The rear socket of a 15 kV connector must be closed by a removable body that insulates a live metal insert from an earthed one and is screwed home at 30 N·m. Measured from the lug's contact plane, x = 0, the rubber socket tapers from 39 mm at x = 10 to 47 mm at the rear face, x = 60; a washer ends at x = 11. The live insert is 29 mm across from x = 11.8 to 38.3, the earthed one 32 mm across from x = 49.3 to 58.3 with a cap's snap head behind it, and the joint must stay watertight and pass a 95 kV impulse; make 20,000 a year.

A rigid plug in a soft socket can squeeze out the air, so the body is cast epoxy and follows the socket's taper 2 mm larger across: 41.3 mm at the front, 48.7 mm at the rear. That is 1 mm of squeeze on each side, which seals and insulates without an O-ring.

Between the inserts lie 11 mm of epoxy: 95 / 11 = 8.6 kV/mm on average under impulse. A void there would discharge, so the resin is cast round both inserts by pressure gelation, which keeps feeding the mould while it cures.

The plug is 46.5 mm long. It starts level with the live insert's rim, 0.8 mm clear of the washer, and ends level with the earthed insert's foot, leaving the snap head free. The taper serves as draft, and both end edges have a 1 mm radius so they don't cut the rubber.

The key's 30 N·m enters through the earthed insert. If that were smooth and round, only the resin's bond would keep it from turning, and a broken bond leaves a gap that can leak and discharge. So the insert's designer is asked for a diamond knurl of 1 mm pitch over the last 4 mm before the plug's rear face, away from the live insert. The resin fills the knurl as it is cast, and carries 2 × 30,000 / (π × 32² × 4) = 4.7 MPa in shear there, which epoxy bears easily.

The model, in CadQuery:

```python
"""Insulating plug. Its front face is z = 0, which lies at x = 11.8 in the socket; Z points to the rear."""

import cadquery as cq

SPACING = 100
SHOULDER_X = -40
CONE_L = 50
CONE_TIP_D = 41
CONE_ROOT_D = 49
TIP_X = SHOULDER_X - CONE_L
PALM_T = 8
WASHER_T = 3
NUT_H = 10.8
NUT_X = PALM_T + WASHER_T
CUP_D = 29
CUP_L = 26.5
CUP_R = 8
CUP_DEPTH = 10
BARRIER = 11  # epoxy between the two inserts
DRIVE_D = 32
DRIVE_L = 9
DRIVE_R = 3
DRIVE_Z = CUP_L + BARRIER
PLUG_X, PLUG_L, PLUG_R = NUT_X + NUT_H - CUP_DEPTH, DRIVE_Z + DRIVE_L, 1


def cone_r(x):
    """Radius of the plug, or of the next connector's cone, where it lies in the socket."""
    return (CONE_TIP_D + (CONE_ROOT_D - CONE_TIP_D) * (x - SPACING - TIP_X) / CONE_L) / 2


def cup_skin():
    """The live, threaded insert's outside: smooth and round where the field is high; the knurl near its rim isn't drawn."""
    return (
        cq.Workplane("XZ")
        .lineTo(CUP_D / 2, 0)
        .lineTo(CUP_D / 2, CUP_L - CUP_R)
        .tangentArcPoint((CUP_D / 2 - CUP_R, CUP_L), relative=False)
        .lineTo(0, CUP_L)
        .close()
        .revolve(360, (0, 0, 0), (0, 1, 0))
    )


def drive_skin():
    """The earthed drive insert's outside; the knurl over the last 4 mm before the plug's rear face isn't drawn."""
    return cq.Workplane("XY").circle(DRIVE_D / 2).extrude(DRIVE_L).faces("<Z").edges().fillet(DRIVE_R)


plug = (
    cq.Workplane("XZ")
    .polyline([(0, 0), (cone_r(PLUG_X), 0), (cone_r(PLUG_X + PLUG_L), PLUG_L), (0, PLUG_L)])
    .close()
    .revolve(360, (0, 0, 0), (0, 1, 0))
    .faces("<Z or >Z")
    .edges()
    .fillet(PLUG_R)
    .cut(cup_skin())
    .cut(drive_skin().translate((0, 0, DRIVE_Z)))
)

result = plug
```
